Before a heatsink's nut is tightened, a finger must swing this hook under a catch, where it holds the corner down against 62 N. From the nut's seat, x outboard, y toward the sink's end and z up, it turns in 1.7 mm bearings on the line x −7.2, z 3.5, one from y −5.6 to −4.2 and one from y 4.5 to 5.6, with its arms outside y ±6.6; the catch lip covers x −9.5 to −5.5, starts at y 5.8 and has its underside at z −8.9. It swings 20°, from 45° outboard when hooked to 25°, where it must block a driver over the nut, which is 8.1 mm across and can stand 19.7 mm high; hooked, it must stay below z 20.5 and leave the driver free.

One bent wire can be handle, pivot and hook at once. I use 1.5 mm stainless spring wire, which turns freely in 1.7 mm bearings and can be sprung into them.

The handle reaches 21 mm from the pivot. At 25° its bar crosses the nut's socket 2 mm above the raised nut; an 18 mm reach would hit it. At 45° the bar tops out at 19.1 mm and the arms leave 13 mm for the driver.

The foot lies 13.5 mm below the pivot, so 20° moves it 4.6 mm, clear of the lip or fully under it. The leg bows toward the end of the sink to stay near the line of pull. The worst lever is 3.9 mm: 62 x 3.9 / 0.33 mm³ is about 730 MPa, which calls for hard wire.

Bends have a 2.25 mm centreline radius, one wire diameter inside, and the grip corner toward the sink's end 5.5 mm. A CNC bender makes it from the coil.

The part in CadQuery (millimetres):

```python
"""Right wire."""

from math import cos, radians, sin, tan
import cadquery as cq

WIRE_D, BEND_R, GRIP_R = 1.5, 2.25, 5.5
PIVOT_X, PIVOT_Z = -7.2, 3.5
ARM_L = 21
ARM_Y = 7.4
LEAN = 45
STUB_Y, LEG_Y = -4, -0.7  # leaves the bender 1 of straight journal, and keeps the leg near the line of the hook's pull
BOW_Y, BOW_Z, HEEL_Y, FOOT_Z, TOE_Y = 5.2, -3.5, 3.4, -10, 8
RIGHT = 1


def on_arm(reach, y, lean=LEAN):
    """A point that lies `reach` from the wire's axis, leaning outboard."""
    return cq.Vector(PIVOT_X + reach * sin(radians(lean)), y, PIVOT_Z + reach * cos(radians(lean)))


def wire_path(hand):
    """The wire's corners from stub to foot, and the radius of each bend."""
    handle = [on_arm(0, STUB_Y), on_arm(0, -ARM_Y), on_arm(ARM_L, -ARM_Y), on_arm(ARM_L, ARM_Y), on_arm(0, ARM_Y)]
    leg = [cq.Vector(PIVOT_X, y, z) for y, z in ((LEG_Y, PIVOT_Z), (BOW_Y, BOW_Z), (HEEL_Y, FOOT_Z), (TOE_Y, FOOT_Z))]
    radii = [BEND_R, BEND_R, GRIP_R, BEND_R, BEND_R, BEND_R, BEND_R]
    return [cq.Vector(hand * p.x, p.y, p.z) for p in handle + leg], radii


def bent_line(corners, radii):
    """A line through the corners, with each inner corner rounded to its radius."""
    edges, start = [], corners[0]
    for before, corner, after, radius in zip(corners, corners[1:], corners[2:], radii):
        u, v = (before - corner).normalized(), (after - corner).normalized()
        half = u.getAngle(v) / 2
        setback = radius / tan(half)
        bend_start, bend_end = corner + u * setback, corner + v * setback
        bend_mid = corner + (u + v).normalized() * (radius / sin(half) - radius)
        edges.append(cq.Edge.makeLine(start, bend_start))
        edges.append(cq.Edge.makeThreePointArc(bend_start, bend_mid, bend_end))
        start = bend_end
    edges.append(cq.Edge.makeLine(start, corners[-1]))
    return cq.Wire.assembleEdges(edges)


hand = RIGHT

corners, radii = wire_path(hand)
path = bent_line(corners, radii)

result = (
    cq.Workplane(cq.Plane(origin=corners[0], normal=corners[1] - corners[0]))
    .circle(WIRE_D / 2)
    .sweep(path)
)
```
